On each side of a patrol robot's lower frame, an arm reaches out from a 40 mm square rail to carry a post of the upper deck and the edge of the floor plate. From the rail's outer face, the middle of the 40 mm square post is 170 mm out, an M6 screw comes up through the floor plate at 245 mm, and the plate ends at 280 mm. The arm's top and underside lie level with the rail's. Over an edge in the path the post brings 1 kN up or down, a quarter of the 130 kg sprung mass at about 3 g. Road spray reaches it. Yearly need: 80.

This is a cantilever whose faces must be level with a 40 mm rail, so I use a 280 mm length of 40 × 40 × 2 square tube in S235, sawn square and welded on. The moment at the rail is 1 kN × 170 mm = 170 N m, and the section modulus of 3.5 cm³ puts the stress at 49 MPa, about a fifth of yield. That leaves room for the weld.

The tube runs on past the post to the plate's edge, so the thin plate is backed over its full width. Its one hole, 9 mm in the bottom wall and 35 mm from the outer end, takes an M6 rivet nut, because the wall is too thin to tap. A 0.5 mm countersink sinks the nut's head, and the plate lies flat. The same piece, turned half round, serves the other side.

CAD program (CadQuery, mm):

```python
"""Outrigger. The origin lies in the middle of the tube, with the rail's outer face at x = -140 and Z up.

RAIL_X, SILL_X and BELLY_SCREW_X are measured from the robot's centre line, 130 mm inward of that face.
"""

import cadquery as cq

RIVET_NUT, RIVET_HEAD = {6: (9, 14), 8: (11, 16)}, 0.5  # thread: body, length; the height of the small 90 degree head
TUBE_WALL = 2


def box_tube(length, size=40, wall=TUBE_WALL, radius=4):
    """Square tube along X."""
    bore = size - 2 * wall
    inside = cq.Workplane("XY").box(length, bore, bore).edges("|X").fillet(radius - wall)
    return cq.Workplane("XY").box(length, size, size).edges("|X").fillet(radius).cut(inside)


TUBE = 40
RAIL_X = 110
SILL_X = 410
BELLY_SCREW_X = 375
NUT_6 = RIVET_NUT[6][0]

ends = (RAIL_X + TUBE / 2, SILL_X)

result = (
    box_tube(ends[1] - ends[0], TUBE)
    .faces("<Z")
    .workplane(origin=(BELLY_SCREW_X - sum(ends) / 2, 0, 0))
    .cskHole(NUT_6, NUT_6 + 2 * RIVET_HEAD, 90, depth=TUBE / 2)
)
```
